- Purpose: if a motor's stator core ever loses its shrink grip in the housing, this piece must stop it from turning or sliding rearward. It also sets the core's angle at assembly.
- Datum: the housing shoulder against which the core's front face rests.
- Core: laminated steel, 178 mm across, from 0 to 90. A notch 6 wide and 1.5 deep runs along its outside.
- Housing: a groove 6.3 wide and 1.8 deep faces that notch and runs on to the rear.
- Rear shield: its spigot ends at 139 and covers the groove's line.
- Load: 80 Nm peak about the axis, at up to 120 °C.
- It goes in with the core, from the rear.
- 4,000 a year.

The notch and groove suit bright flat bar, 6 x 3 mm, half in the core and half in the housing. It needs only a saw cut. I take S235 because it welds readily to the core's sheets, so key and core go in as one.

If the grip were lost, 80 Nm at 89 mm radius would be 900 N. On the 1.5 x 90 mm flank in the core that is under 7 MPa, so strength doesn't decide anything.

Length does. A key as long as the core would stop it turning but not sliding. I make it 138 mm, so a 48 mm tail runs back to within 1 mm of the shield's spigot. The core can then move 1 mm at most before the tail meets the spigot. The groove's 0.3 mm side play lets the hot housing drop over without jamming.

The model, in CadQuery:

```python
"""Stator key. Welded to the core. It clocks the core and backs up the shrink fit;
its tail ends at the rear shield's spigot, so that the core can't leave its shoulder."""

import cadquery as cq

FRONT_L = 72
HOUSING_L = 214
REAR_X = FRONT_L + HOUSING_L
RECESS_L = 10
CORE_X = 138
STATOR_KEY = (6, 3)
STATOR_KEY_L = REAR_X - RECESS_L - CORE_X

key = cq.Workplane("XY").box(
    STATOR_KEY[1], STATOR_KEY[0], STATOR_KEY_L, centered=(True, True, False)
)

result = key
```
